A robot's forearm has a belt drive on each side, and one cover shape must close both sides against dust and splashes to IP54. The datum is the wrist's tilt axis, on the forearm's flat seat; x runs toward the elbow.

The seat is rounded at the tip with a 52 mm radius, widens to about 62 mm half height at the rear, and ends at a shoulder at x = 288 mm. M4 threads, 9 mm deep, lie at x = 38, 110, 205 and 276 mm, at ±48.8, ±51.2, ±54.4 and ±56.8 mm, and at x = −25.3, ±43.7 mm. Round each of these last two the seat has an ear of 5 mm radius, which stands out past the tip's edge. A flat gasket takes up 0.8 mm.

Above the seat, a 90 mm flange at the datum rises 7.5 mm with its screw heads. Pulleys at x = 0 and at 165 or 245 mm rise 15.5 mm, and a shaft end 16 mm. 2,000 a year.

The shaft end sets the depth: the inside is 18 mm above the seat, which leaves 2 mm there and 2.5 mm over the pulleys. With a 4 mm wall the cover stands 22 mm high.

The part is symmetrical about its long centre line, so turning it over fits it to the other side. One pattern serves both. A356 in sand suits the rounded shape, and at 2,000 a year it avoids the cost of a die. The outside is left as cast and painted; only the rim and the screw holes are machined.

Ten M4 screws run round the edge, so the gasket is pressed evenly. Their heads sink into 10 mm counterbores, whose floors lie 8.5 mm above the seat. The two tip screws fall where the 90 mm flange needs room, so they have small ears of their own outside it. Inside, a round pocket clears that flange. A scoop runs along each long edge.

The part in build123d (millimetres):

```python
"""Side cover. The origin is on the tilt axis, 64 mm below the forearm's seat; y points out of the seat, and x toward the elbow."""

import math
from collections import namedtuple
from build123d import *

FOREARM_LENGTH = 710  # axis 3 to the wrist centre
CENTRE = (0, 0)
DRAFT = math.tan(math.radians(1))  # cast walls lean in from the parting
GASKET_GAP = 0.8
PITCH = {3: 0.5, 4: 0.7, 5: 0.8, 6: 1, 8: 1.25, 10: 1.5, 12: 1.75}
CLEARANCE = {3: 3.4, 4: 4.5, 5: 5.5, 6: 6.6, 8: 9, 10: 11, 12: 13.5}
DRILL_POINT = 0.3  # height of a 118 degree point, in diameters
Facing = namedtuple("Facing", "name axis corners start end")
Pocket = namedtuple("Pocket", "name axis corners start end")
Bore = namedtuple("Bore", "name axis centre d start end open lead_in spigot", defaults=(0, 0, 0))  # open: the hole that is there before
Drilled = namedtuple("Drilled", "name axis points d start end")
Sunk = namedtuple("Sunk", "name axis points d start end")
Reamed = namedtuple("Reamed", "name axis points d start end through", defaults=(False,))
Tapped = namedtuple("Tapped", "name axis points d start end through fine", defaults=(False, 0))


def level(axis, at):
    return {"X": Plane.YZ.offset(at), "Y": Plane.XZ.offset(-at), "Z": Plane.XY.offset(at)}[axis]


def spot(axis, point, at):
    return level(axis, at).from_local_coords(tuple(point))


def polar(radius, angle, centre=CENTRE):
    return centre[0] + radius * math.cos(math.radians(angle)), centre[1] + radius * math.sin(math.radians(angle))


def disc(d, centre=CENTRE):
    return [(*centre, d / 2)]


def inset(corners, by):
    return [(u, v, r - by) for u, v, r in corners]


def filleted(*points):
    """The corner circles of an anticlockwise polygon of points (u, v) or (u, v, fillet)."""
    corners = []
    for before, point, after in zip(points[-1:] + points[:-1], points, points[1:] + points[:1]):
        here, r = Vector(point[:2]), point[2] if len(point) > 2 else 0
        back, on = (Vector(before[:2]) - here).normalized(), (Vector(after[:2]) - here).normalized()
        sine = on.cross(back).Z
        centre = here + (back + on) * (r / abs(sine)) if r else here
        corners.append((centre.X, centre.Y, math.copysign(r, sine)))
    return corners


def arcs(corners):
    """Start, middle and end of the arc at each corner."""
    normals = [math.degrees(math.atan2(b[1] - a[1], b[0] - a[0]) - math.acos((a[2] - b[2]) / math.dist(a[:2], b[:2]))) for a, b in zip(corners, corners[1:] + corners[:1])]
    for (u, v, r), first, last in zip(corners, normals[-1:] + normals[:-1], normals):
        sweep_angle = (last - first) % 360 - 360 * (r < 0)
        yield [polar(r, first + sweep_angle * share, (u, v)) for share in (0, 0.5, 1)]


def outline(corners):
    if len(corners) == 1:
        return Wire.make_circle(corners[0][2], Plane((*corners[0][:2], 0), x_dir=(0.6, -0.8, 0)))
    bends, edges = list(arcs(corners)), []
    for corner, bend, following in zip(corners, bends, bends[1:] + bends[:1]):
        if corner[2]:
            edges.append(Edge.make_three_point_arc(*bend))
        edges.append(Edge.make_line(bend[2], following[0]))
    return Wire(edges)


def prism(axis, corners, start, end):
    return Solid.extrude(level(axis, start) * Face(outline(corners)), spot(axis, CENTRE, end - start))


def lofted(axis, *sections, ruled=True):
    """A solid through sections (place along the axis, corners)."""
    return Solid.make_loft([level(axis, at) * outline(corners) for at, corners in sections], ruled)


def drafted(axis, corners, start, end, parting=0, edge=(0, 0), draft=DRAFT):
    """A prism that narrows both ways from the mould's parting; edge: the radii round its two ends."""
    places = sorted({start, end, min(max(parting, start), end)})
    solid = lofted(axis, *[(at, inset(corners, abs(at - parting) * draft)) for at in places])
    for index, radius in zip((0, -1), edge):
        if radius:
            solid = solid.fillet(radius, solid.edges().group_by(getattr(Axis, axis))[index])
    return solid


def revolved(axis, centre, *profile):
    """A solid of revolution from an anticlockwise profile of points (radius, place along the axis[, fillet])."""
    origin, way, out = spot(axis, centre, 0), spot(axis, CENTRE, 1), spot(axis, (0.6, -0.8), 0)
    section = Plane(origin, x_dir=out, z_dir=out.cross(way)) * Face(outline(filleted(*profile)))
    return Solid.revolve(section, 360, Axis(origin, way))


def drill_size(cut):
    """Diameter and full depth of the hole that is drilled for a feature."""
    depth = abs(cut.end - cut.start)
    if isinstance(cut, Tapped):
        pitch = cut.fine or PITCH[cut.d]
        return round(cut.d - pitch, 1), depth + 3 * pitch * (not cut.through)
    if isinstance(cut, Reamed):
        return cut.d - (0.2 if cut.d <= 13 else 0.5), depth + (not cut.through)
    return cut.d, depth


def removed(cut):
    """The solids that a machined feature takes away."""
    if isinstance(cut, (Facing, Pocket)):
        return [prism(cut.axis, cut.corners, cut.start, cut.end)]
    r, depth = cut.d / 2, abs(cut.end - cut.start)
    if isinstance(cut, Bore) and cut.spigot:
        profile = [(cut.spigot / 2 - cut.lead_in, 0), (r, 0), (r, depth), (cut.spigot / 2, depth), (cut.spigot / 2, cut.lead_in)]
    elif isinstance(cut, Bore) and cut.lead_in:
        profile = [(0, 0), (r + cut.lead_in, 0), (r, cut.lead_in), (r, depth), (0, depth)]
    elif isinstance(cut, (Tapped, Reamed)) and not cut.through:
        d, drilled = drill_size(cut)
        profile = [(0, 0), (r, 0), (r, depth), (d / 2, depth), (d / 2, drilled), (0, drilled + DRILL_POINT * d)]
    else:
        profile = [(0, 0), (r, 0), (r, depth), (0, depth)]
    tool = Solid.revolve(Face(Wire.make_polygon([(radius, 0, z) for radius, z in profile])), 360, Axis.Z)
    way = spot(cut.axis, CENTRE, cut.end - cut.start)
    return [Plane(spot(cut.axis, point, cut.start), z_dir=way) * tool for point in ([cut.centre] if isinstance(cut, Bore) else cut.points)]


def machine(cuts, turn=Location()):
    """Cuts machined features, one after the other, from the part that is being built."""
    for cut in cuts:
        add([turn * solid for solid in removed(cut)], mode=Mode.SUBTRACT)


Dowel = namedtuple("Dowel", "d depth slot")  # half of it stands in each piece; its slot lets it go so far in and out
SMALL_DOWEL = Dowel(5, 5, 0.5)
Reducer = namedtuple("Reducer", "od flange circle count screw body depth top race output face out_circle out_count out_screw input dowel")
REDUCER_4 = Reducer(142, 11, 132, 12, 5, 115, 31, 21, 97, 97, 25, 70, 16, 5, 44, SMALL_DOWEL)
REDUCER_5 = Reducer(90, 10, 82, 12, 4, 90, 0, 10, 62, 40, 34, 30, 10, 5, 60, SMALL_DOWEL)  # circular spline, cup and wave generator, with no bearing of their own
REDUCER_4_SEAT = -131
NECK_AT = REDUCER_4_SEAT - REDUCER_4.face  # on the elbow housing
NECK_LENGTH = 226
FORK_END = FOREARM_LENGTH + NECK_AT - NECK_LENGTH
FORK_TIP, FORK_HEIGHT = 52, 63  # half heights
FORK_HALF = 64
COVER_END, COVER_FACE, COVER_WALL = 288, 86, 4
COVER_SCREW_SEAT = 72.5
SPLINE_ROOM = REDUCER_5.od / 2 + 1.5


def fork_side(tip=0, rear=0, end=FORK_END + 40, r=12):
    """The forearm's outline from the side, drawn in by so much at the tip and at the rear."""
    half = FORK_TIP + (FORK_HEIGHT - FORK_TIP) * (end - r) / FORK_END - rear
    return [(0, 0, FORK_TIP - tip), (end - r, r - half, r), (end - r, half - r, r)]


TIP_ANGLES = (120, 240)
TIP_EARS = [[(*polar(20, angle), 30), (*polar(50.5, angle), 5)] for angle in TIP_ANGLES]
TIP_SCREWS = [ear[1][:2] for ear in TIP_EARS]
COVER_SCREWS = [(x, side * (FORK_TIP + (FORK_HEIGHT - FORK_TIP) * x / FORK_END - 4.5)) for x in (38, 110, 205, 276) for side in (-1, 1)] + TIP_SCREWS
SCOOP = filleted((94, 17, 1), (110, 17, 1), (110, 80, 1), (77, 80, 1), (78, 43, 14))  # along both edges of the cover, as y and z
SCOOP_RUN = [(120, 9), (190, 0), (COVER_END + 6, 0), (COVER_END + 26, 9)]  # x, and how far it is lifted out there; it runs out in the fork
COVER_CROWN = [(FORK_HALF - 2, 0, 0), (72, 0.6, 0.8), (79, 2.6, 5), (83.5, 5.5, 11), (COVER_FACE, 9, 18)]  # y, drawn in at the tip and at the rear
SIDE_COVER_CUTS = [
    Facing("rim", "Y", fork_side(-5, -3, COVER_END + 8), FORK_HALF - 2, FORK_HALF + GASKET_GAP),
    Drilled("screw holes", "Y", COVER_SCREWS, CLEARANCE[4], FORK_HALF + GASKET_GAP, COVER_SCREW_SEAT),
    Sunk("counterbores", "Y", COVER_SCREWS, 10, COVER_FACE, COVER_SCREW_SEAT),
]


def crown():
    """The rounded side of the forearm, which the cover and the fork's rear end share."""
    return lofted("Y", *[(y, fork_side(tip, rear)) for y, tip, rear in COVER_CROWN], ruled=False)


def scoops(wall=0):
    scoop = lofted("X", *[(x, [(y + lift, z, r + wall) for y, z, r in SCOOP]) for x, lift in SCOOP_RUN])
    return [scoop, scoop.mirror(Plane.XY)]


def side_cover_skin():
    with BuildPart() as skin:
        add(crown())
        split(bisect_by=Plane((COVER_END - 1, FORK_HALF, 0), z_dir=(1, DRAFT, 0)), keep=Keep.BOTTOM)
        add([drafted("Y", ear, FORK_HALF - 2, COVER_SCREW_SEAT + 2, FORK_HALF - 2) for ear in TIP_EARS])
        add(scoops(), mode=Mode.SUBTRACT)
    return skin.part


def side_cover_room():
    with BuildPart() as room:
        add(lofted("Y", (FORK_HALF - 4, fork_side(11, 11, COVER_END - 6)), (COVER_FACE - COVER_WALL, fork_side(13, 16, COVER_END - 7))))
        fillet(room.edges().group_by(Axis.Y)[-1], 3)
        add(revolved("Y", CENTRE, (0, FORK_HALF - 4), (SPLINE_ROOM, FORK_HALF - 4), (SPLINE_ROOM - 0.5, 73, 2), (34, 80), (0, 80)))
        add([prism("Y", disc(17, point), COVER_SCREW_SEAT - 3.5, COVER_FACE) for point in TIP_SCREWS], mode=Mode.SUBTRACT)
        add(scoops(COVER_WALL), mode=Mode.SUBTRACT)
    return room.part


with BuildPart() as cover:
    add(side_cover_skin())
    add(side_cover_room(), mode=Mode.SUBTRACT)
    machine(SIDE_COVER_CUTS)

result = cover.part
```
